Six of these cut the grass under a robotic mower, so 180,000 are needed a year, plus spares.

- Each swings freely on a screw in a spinning disc, 92 mm from the disc's axis, at 2,700 rpm.
- The screw's shoulder is 5.9 mm in diameter and 1.5 mm long; its head is 9.6 mm wide.
- The disc's edge is at 100 mm radius. The blade must cut a circle of 240 mm and no more, because a guard stands 5 mm outside it.
- When it hits a stone, it must be able to swing right in under the disc. Between 58 mm radius and the pivot nothing is in its way.
- It works in wet grass and grit, and the owner changes it with one screw.

A thin blade needs little power and carries little energy when it strikes, so I start from 0.6 mm strip. Stainless 420 hardens to about 50 HRC and resists wet grass. At this volume blades are blanked from strip, hardened, then ground.

The blade is 35 x 18 mm. Its outer corners, not the middle of its end, lie on the 120 mm radius, so the circle is exactly 240 mm. About 20 mm stands out beyond the disc. Swung right in, it reaches to 64 mm radius and meets nothing.

The 6.2 mm eye turns freely on the 5.9 mm shoulder, and 0.9 mm of the shoulder's length remains as play. The blade weighs 2.5 g with its centre at 103 mm radius, so it pulls with 0.0025 × 0.103 × 283² = 21 N: under 4 MPa across the eye.

Both long sides are ground at 20°. Turned over, the blade offers a fresh edge.

The model, in FreeCAD:

```python
"""Blade."""

import math
import FreeCAD as App
import Part
from FreeCAD import Vector


def oblong(u0, u1, v0, v1):
    return [(u0, v0), (u1, v0), (u1, v1), (u0, v1)]


CUT_RADIUS = 120
BLADE_PIVOT = 92
BLADE = (35, 18, 0.6)
BLADE_EYE = 6.2


def slope(degrees):
    return math.tan(math.radians(degrees))


def blade_outline():
    """About the pivot; the tips run on the cutting circle."""
    tip = round(math.sqrt(CUT_RADIUS ** 2 - (BLADE[1] / 2) ** 2) - BLADE_PIVOT, 1)
    return oblong(tip - BLADE[0], tip, -BLADE[1] / 2, BLADE[1] / 2)


half, thickness = BLADE[1] / 2, BLADE[2]
bevel = thickness / slope(20)
x0 = blade_outline()[0][0]
profile = Part.makePolygon([
    Vector(x0, -half, 0),
    Vector(x0, half, 0),
    Vector(x0, half - bevel, thickness),
    Vector(x0, bevel - half, thickness),
    Vector(x0, -half, 0),
])
blade = Part.Face(profile).extrude(Vector(BLADE[0], 0, 0))
eye = Part.makeCylinder(BLADE_EYE / 2, thickness + 2, Vector(0, 0, -1))
blade = blade.cut(eye)

result = blade
Part.show(result)
```
